Two identical gearboxes in each robot arm need this wheel, so 3,000 a year. It takes the motor's torque to an intermediate shaft.

The motor pinion has 12 teeth of module 1, profile shift +0.4, 20° pressure angle, on 87 mm centres. The ratio is 13.5. The shaft's seat is 22.03 mm across, with a seat for a 6 × 14 key centred 10 mm above its shoulder.

From that shoulder: the pinion's teeth cover 0 to 18 mm. Screw heads on a neighbouring wheel reach up to −1 under our rim. The ceiling is at 18 mm over the teeth and at 20 mm near the shaft. The shaft can slide up by 1.5 mm. A 60 mm radius axle stands 146 mm away.

Peak torque is 149 N m, reversing, at about 310 rpm in oil. Our shop cannot grind tooth flanks.

On 87 mm centres the mate of a 12-tooth pinion has 162 teeth, shifted by −0.4 to match. It is 163.2 mm across and clears the axle by 4.4 mm.

Peak torque puts 149 N m / 81 mm = 1.8 kN on the teeth. I make them 13 mm wide, about 140 N per millimetre, from 2 to 15 mm above the shoulder. That leaves 3 mm over the screw heads and 1.5 mm under the ceiling when the shaft has slid up. The pinion still covers the full width.

The steel is 16MnCr5: turned, hobbed, case-hardened, then lapped with its pinion in place of flank grinding. Only the bore is ground, to 22 mm, for a 0.03 mm press fit. A broached keyway backs that fit when the torque reverses. The hub is 44 mm across and 18 mm long, to keep the thin rim square on the shaft.

The part in CadQuery (millimetres):

```python
"""Intermediate wheel. Its axis is z, upward; the shaft's shoulder, from which the brief measures, is at z = 244."""

import math
import cadquery as cq

MODULE, TEETH, SHIFT, PLAY = 1, 162, -0.4, 0.08
PRESSURE = math.radians(20)
PITCH = MODULE * TEETH / 2
TIP = PITCH + MODULE * (1 + SHIFT)

START, RIM_START, RIM_END, END = 244, 246, 259, 262
HUB, BORE = 44 / 2, 22 / 2
EDGE = 0.5

KEY_WIDTH = 6
KEY_HEIGHT, KEY_DEPTH = KEY_WIDTH, 0.6 * KEY_WIDTH  # DIN 6885 A: the key's height, and how deep it lies in the shaft
KEYWAY_TOP = BORE + KEY_HEIGHT - KEY_DEPTH + 0.2


def gap_side(radius):
    """The point at that radius on the involute side of a tooth gap that lies on +x."""
    roll = math.acos(min(1, PITCH * math.cos(PRESSURE) / radius))
    half_tooth = (
        (math.pi / 2 + 2 * SHIFT * math.tan(PRESSURE) - PLAY / 2) / TEETH
        + math.tan(PRESSURE) - PRESSURE - math.tan(roll) + roll
    )
    angle = math.pi / TEETH - half_tooth
    return radius * math.cos(angle), radius * math.sin(angle)


# The turned blank, with a lead-in on each square corner of the hub
blank = (
    cq.Workplane("XZ")
    .polyline([
        (BORE + EDGE, START),
        (HUB - EDGE, START),
        (HUB, START + EDGE),
        (HUB, RIM_START),
        (TIP, RIM_START),
        (TIP, RIM_END),
        (HUB, RIM_END),
        (HUB, END - EDGE),
        (HUB - EDGE, END),
        (BORE + EDGE, END),
        (BORE, END - EDGE),
        (BORE, START + EDGE),
    ])
    .close()
    .revolve(360, (0, 0), (0, 1))
)

# Spur teeth, one tooth on +x
root, top = PITCH + MODULE * (SHIFT - 1.25), TIP + 0.05 * MODULE
low, middle, high = (gap_side(radius) for radius in (root, (root + top) / 2, top))
gap = (
    cq.Workplane("XY", origin=(0, 0, RIM_START))
    .moveTo(*low)
    .threePointArc(middle, high)
    .threePointArc((top, 0), (high[0], -high[1]))
    .threePointArc((middle[0], -middle[1]), (low[0], -low[1]))
    .close()
    .extrude(RIM_END - RIM_START)
    .val()
)
gaps = (
    cq.Workplane("XY")
    .polarArray(0, 180 / TEETH, 360, TEETH)
    .eachpoint(lambda place: gap.moved(place))
)

# The keyway lies on +x
keyway = cq.Workplane("XY", origin=(0, 0, 254)).box(KEYWAY_TOP, KEY_WIDTH, 120, centered=(False, True, True))

result = blank.cut(gaps).cut(keyway)
```
